- Three of these hang a camera head's mounting disc below its trolley, on a 172 mm circle.
- Datum: the disc's upper face. The disc is 16 mm thick, with 10.5 mm holes.
- The trolley plate's underside is 74 mm above the datum; the plate is 12 mm thick, also with 10.5 mm holes.
- M10 self-locking nuts, 11.4 mm high, go on above the plate and below the disc.
- A second disc lies 43 mm below the datum and can tilt by 3 degrees about the circle's centre.
- Worst case, an emergency stop: 1.7 kN of pull and 105 N sideways on one stud.
- Yearly need: 60. Indoors, in plain view.

Pull is no problem: 1,700 N on an M10 thread's 58 mm² is 29 MPa. The side load decides the shape. Held at both ends, the stud bends with 105 × 37 = 3.9 N m. A plain threaded rod would see about 73 MPa at its core and give by nearly 0.1 mm. A 16 mm body brings that to 10 MPa and is some fifteen times stiffer.

The body is 74 mm long, and its shoulders set the distance between disc and plate, so nothing needs adjusting. The M10 ends are 25 mm above, enough for plate and nut, and 38 mm below. The lower end clears the second disc by 5 mm when level, and by only about 0.3 mm at 3 degrees.

It is turned from both ends of bright stainless 303 bar, which needs no finish.

On a body that is round all over a spanner finds no hold, and a self-locking nut turns the stud along with it. So the body has two milled flats, 13 mm across and 10 mm long, at mid-length, where the side load's bending is nil.

The part in FreeCAD (millimetres):

```python
"""Mount stud."""

import FreeCAD as App
import Part
from FreeCAD import Vector

TOP_DISC_Z = (645, 661)
STUD_D = 16
FLATS, FLATS_L = 13, 10  # across and along the two spanner flats
DECK_Z = 735


def spun(profile):
    """A profile of (radius, z), revolved about z."""
    points = [Vector(r, 0, z) for r, z in profile]
    face = Part.Face(Part.makePolygon(points + points[:1]))
    return face.revolve(Vector(0, 0, 0), Vector(0, 0, 1), 360)


STUD_L, STUD_ENDS = DECK_Z - TOP_DISC_Z[1], (38, 25)
MOUNT_STUD = [(0, -STUD_ENDS[0]), (4, -STUD_ENDS[0]), (5, 1 - STUD_ENDS[0]), (5, 0), (STUD_D / 2, 0), (STUD_D / 2, STUD_L), (5, STUD_L), (5, STUD_L + STUD_ENDS[1] - 1), (4, STUD_L + STUD_ENDS[1]), (0, STUD_L + STUD_ENDS[1])]

stud = spun(MOUNT_STUD)
for x in (-FLATS / 2 - STUD_D, FLATS / 2):  # a spanner holds the stud here
    corner = Vector(x, -STUD_D / 2, (STUD_L - FLATS_L) / 2)
    stud = stud.cut(Part.makeBox(STUD_D, STUD_D, FLATS_L, corner))

result = stud
Part.show(result)
```
